An upright shaft brings a toy's motor power down through its steering turntable. Along the axis, from the underside of the lower pinion (0 mm), it meets:

- 0 to 3.6 mm: acetal pinion, bore 1.96 mm;
- 3.8 to 13.5 mm: the nylon turntable, bore 2.62 mm at its lower end and wider above; it may turn about the shaft at any time;
- 13.7 to 18.5 mm: acetal gear, bore 1.96 mm;
- 18.8 to 22.7 mm: blind acetal bearing, bore 2.1 mm.

Requirements:

- Turns at 370 rpm and carries 26 mN·m when the motor stalls.
- Neither gear may slip or creep along the shaft; each goes on from its own end.
- Another hub passes 0.7 mm below the pinion.
- Greased, indoors, 200,000 a year.

Both gears must be pressed on to an exact height, and the turntable must run between them. A stepped shaft settles both. The middle is 2.5 mm thick from 3.6 to 13.7 mm and runs in the turntable. The ends are 2 mm, so each gear is pressed home against a shoulder. With one diameter throughout, only the press tool would set their heights.

Total length is 22.5 mm, which leaves 0.2 mm before the bottom of the upper bearing.

At stall the thin end sees 16 × 26 / (π × 2³) = 17 MPa in shear, so soft C10C steel is ample. Cold heading forms the steps without chips, which suits this number. The seats under both gears are then knurled: a plain pin in a bore only 0.04 mm tight could slip as the acetal relaxes. Nickel keeps off rust. The 0.2 mm chamfers at the ends lead the gears on.

CAD program (build123d, mm):

```python
"""Drive shaft. Knurled under the foot pinion and the drive gear."""

from build123d import *

GEAR_Z = 26.7
SHAFT_D = 2
JOURNAL_D = 2.5
DRIVE_SHAFT_L = 22.5
FOOT_PINION_Z = 13
FOOT_PINION_L = 3.6


def shaft_profile(length):
    r = SHAFT_D / 2
    return [(0, 0), (r - 0.2, 0), (r, 0.2), (r, length - 0.2), (r - 0.2, length), (0, length)]


def stepped_profile(length, shoulders, collar=()):
    """A journal between two shoulders, with thin ends."""
    r, ends = JOURNAL_D / 2, shaft_profile(length)
    return [*ends[:3], (SHAFT_D / 2, shoulders[0]), (r, shoulders[0]), *collar, (r, shoulders[1]), (SHAFT_D / 2, shoulders[1]), *ends[3:]]


def drive_shaft_profile():
    return stepped_profile(DRIVE_SHAFT_L, (FOOT_PINION_L, GEAR_Z - FOOT_PINION_Z))


profile = drive_shaft_profile()

with BuildPart() as piece:
    with BuildSketch(Plane.XZ):
        Polygon(*profile, align=None)
    revolve(axis=Axis.Z)

result = piece.part
```
